In an air spring, a 1 mm rubber skin seals the gap between a piston of 112 mm and a ring of 132 mm bore. The rubber cannot carry the pressure of 5.5 bar, so this layer, bonded to its dry side, has to. Both metal edges have 2 mm radii. The skin is clamped on the piston outward from 84 mm diameter, and under the ring out to 147 mm. With the ring's clamping face as datum, the piston's face moves from 7 mm below it to 7 mm above. The layer must roll with this movement without stretching from rim to rim. The rubber is moulded onto it afterwards. 160 pieces a year.

It has to be flexible but hardly stretch from rim to rim, which calls for woven cloth. I use polyester 0.4 mm thick, because it can be heat-set to a shape and keeps it in the rubber mould.

The shape is one ring-shaped fold that stands up between piston and ring, with a flat flange at each rim for the clamps. The gap is 10 mm, so the fold's crown has a 5 mm radius and each side carries 0.55 × 10/2 = 2.75 N per mm of rim.

The piston's flange is formed 7 mm below the ring's, as at the bottom of the stroke. As the piston rises 14 mm, the crown follows by 7 mm, and at either end 4.6 mm of wall, corner radius included, is left on the shorter side. Meanwhile 7 mm of cloth rolls over the crown, which takes it from 57.8 to 64.2 mm radius where it moves outward most. So round the ring the cloth must give 64.2/57.8 = 1.11, or 11%. A tight weave would resist that and could tear, so the cloth has to be an open weave made for rolling diaphragms, with at least this much give. The corners have 2 mm radii to match the metal. Nothing is undercut, so the cloth lifts straight off its form.

CAD program (CadQuery, mm):

```python
"""Fabric ply. Woven polyester on the diaphragm's dry side; it carries the pressure."""

import cadquery as cq

PLATE_T = 12
CHAMBER_H = 46
TOP_Z = PLATE_T + CHAMBER_H
TOP_T = 6
RING_Z, RING_BORE = TOP_Z + TOP_T, 132
STROKE = 14
SKIN = 1.4
PLY = 0.4
SKIN_OUT = 147
SKIN_IN = 84
SKIN_R = 2
FOLD_H = 6
PISTON_Z = RING_Z - STROKE / 2
PISTON_D = 112


def fold_points(depth):
    """Ends of the lines and arcs of the fold at a depth under its top face, from the inner rim to the outer."""
    low, inner, outer = PISTON_Z - RING_Z, PISTON_D / 2, RING_BORE / 2
    wall_in, wall_out, flange = inner + depth, outer - depth, SKIN - depth
    r = SKIN_R + depth
    return [
        (SKIN_IN / 2, low + flange),
        (wall_in - r, low + flange),
        (wall_in, low + flange + r),
        (wall_in, FOLD_H),
        (wall_out, FOLD_H),
        (wall_out, flange + r),
        (wall_out + r, flange),
        (SKIN_OUT / 2, flange),
    ]


def fold(start, end):
    """Section of the diaphragm between two depths under its top face.

    The underside of the rubber's outer flange is z = 0. The ply's outer flange is at z = 1 to 1.4,
    with its top against the ring's clamping face.
    """
    top, bottom = fold_points(start), fold_points(end)[::-1]
    section = cq.Workplane("XZ").moveTo(*top[0])
    for a, b, c, d, e, f, g in (top[1:], bottom[1:]):
        section = (
            section.lineTo(*a)
            .tangentArcPoint(b, relative=False)
            .lineTo(*c)
            .tangentArcPoint(d, relative=False)
            .lineTo(*e)
            .tangentArcPoint(f, relative=False)
            .lineTo(*g)
        )
        if g == top[-1]:
            section = section.lineTo(*bottom[0])
    return section.close()


result = fold(0, PLY).revolve(360, (0, 0, 0), (0, 1, 0))
```
